This part carries a limb on a servo's output where there is room for support on one side only. Datum: top of the servo's corner pads, outward positive.

- Output: 25-tooth spline, 5.9 mm, ending at 2.8 mm, with an M3 thread.
- Fixed sheet on the corner pads: from 0 to 2 mm, with a 10 mm hole round the output, through which the part must turn freely.
- A shoulder screw sits on the spline's end: shoulder 4 × 2.5 mm, head 5.7 mm. It only keeps the limb from falling off.
- Ring bearing: 20 × 27 × 4 mm, from 3 to 7 mm. Its inner ring is 22.4 mm across. It alone must fix the axial position; parts scatter by up to 0.4 mm.
- Limb: 2 mm sheet, inner face at 8 mm, with an 8.03 mm hole, four M2 clearance holes on a 14 mm circle and a slot for a 2 mm dowel.
- Loads: 1.47 N m of torque, 0.84 N m of tilt, 21 N toward the servo.
- 400 a year.

The hub passes torque from the spline but must take its height from the bearing. It is turned from 7075-T6, and the spline is broached, with a relief behind it for chips.

The journal is 19.97 mm, bonded into the bearing. A 22 mm collar, 1 mm thick, rests on the inner ring only and takes the 21 N.

The spline's bore ends at 3.3 mm, 0.5 mm beyond the output. The seat under the screw's head is at 4.8 mm, and the head is at 5.3 mm. So the hub is free by 0.5 mm each way, more than the scatter, and is never clamped against the bearing.

A 7.97 mm pilot centres the limb, a pressed dowel clocks it, and four M2 threads hold it. On about 2.3 mm of 0.3 mm high teeth, 1.47 N m gives about 30 MPa.

CAD program (CadQuery, mm):

```python
"""Hub."""

import math
import cadquery as cq

FRAME = 2
M2_TAP = 2
LEAD_IN = 0.3  # chamfer on turned pieces
SPLINE_D = 5.9
SPLINE_TEETH = 25
SPLINE_DEEP = 0.3
SPLINE_TOP = 2.8
HORN_NECK = 9
HORN_FOOT = -0.7
HORN_PCD = 14
HORN_SEAT = 4.3
HORN_WELL = 6.2
CHIP_ROOM = 0.8
HORN_HOLES = [(HORN_PCD / 2 * math.cos(a), HORN_PCD / 2 * math.sin(a)) for a in map(math.radians, range(45, 360, 90))]
BEARING_D = 8
BOND = 0.03  # a bearing slides into its place, and a retaining compound holds it
PILOT_D, PILOT_L = BEARING_D - BOND, 1.8
DOWEL_D = 2
DOWEL_AT = (HORN_PCD / 2, 0)
RING_BORE = 20
RING_W = 4
HOUSING_FLOOR = 1
HUB_COLLAR = (22, 1)
HOUSING_H = HOUSING_FLOOR + RING_W
HUB_FACE = FRAME + HOUSING_H + HUB_COLLAR[1]
HUB_FLOAT = 0.5
HUB_BORE = 4.5


def sin(degrees):
    return math.sin(math.radians(degrees))


def cos(degrees):
    return math.cos(math.radians(degrees))


def horn_outline(foot, face, *rim):
    """Radius and height of the hub's outside, from the neck to the pilot."""
    neck, pilot, top = HORN_NECK / 2, PILOT_D / 2, face + PILOT_L
    return [(neck - LEAD_IN, foot), (neck, foot + LEAD_IN), (neck, rim[0][1]), *rim, (pilot, face), (pilot, top - LEAD_IN), (pilot - LEAD_IN, top)]


JOURNAL, JOURNAL_Z = (RING_BORE - BOND) / 2, FRAME + HOUSING_FLOOR
HUB_OUTLINE = horn_outline(HORN_FOOT + HUB_FLOAT, HUB_FACE, (JOURNAL - LEAD_IN, JOURNAL_Z), (JOURNAL, JOURNAL_Z + LEAD_IN), (JOURNAL, JOURNAL_Z + RING_W),
                           (HUB_COLLAR[0] / 2, JOURNAL_Z + RING_W), (HUB_COLLAR[0] / 2, HUB_FACE))


def spline_corners(clearance):
    step = 180 / SPLINE_TEETH
    radii = [SPLINE_D / 2 + clearance - SPLINE_DEEP * (k % 2) for k in range(2 * SPLINE_TEETH)]
    return [(r * cos(k * step), r * sin(k * step)) for k, r in enumerate(radii)]


outside = HUB_OUTLINE
bore = HUB_BORE

foot, top = outside[0][1], outside[-1][1]
floor, seat = foot + SPLINE_TOP - HORN_FOOT, foot + HORN_SEAT - HORN_FOOT

spline = cq.Workplane("XY", origin=(0, 0, foot)).polyline(spline_corners(0)).close().extrude(floor - foot)
chip_room = cq.Workplane("XY", origin=(0, 0, floor - CHIP_ROOM)).circle(HORN_WELL / 2).extrude(CHIP_ROOM)
lead_in = cq.Workplane(obj=cq.Solid.makeCone(HORN_WELL / 2, 0, HORN_WELL / 2, pnt=cq.Vector(0, 0, foot)))  # leads the spline in

horn = (
    cq.Workplane("XZ")
    .polyline([(0, foot), *outside, (0, top)])
    .close()
    .revolve(360, (0, 0, 0), (0, 1, 0))
    .cut(spline)
    .cut(chip_room)
    .cut(lead_in)
)
horn = (
    horn.copyWorkplane(cq.Workplane("XY", origin=(0, 0, top)))
    .cboreHole(bore, HORN_WELL, top - seat)
    .copyWorkplane(cq.Workplane("XY", origin=(0, 0, top)))
    .pushPoints(HORN_HOLES)
    .hole(M2_TAP)
    .copyWorkplane(cq.Workplane("XY", origin=(0, 0, top)))
    .pushPoints([DOWEL_AT])
    .hole(DOWEL_D - 0.01)
)

result = horn
```
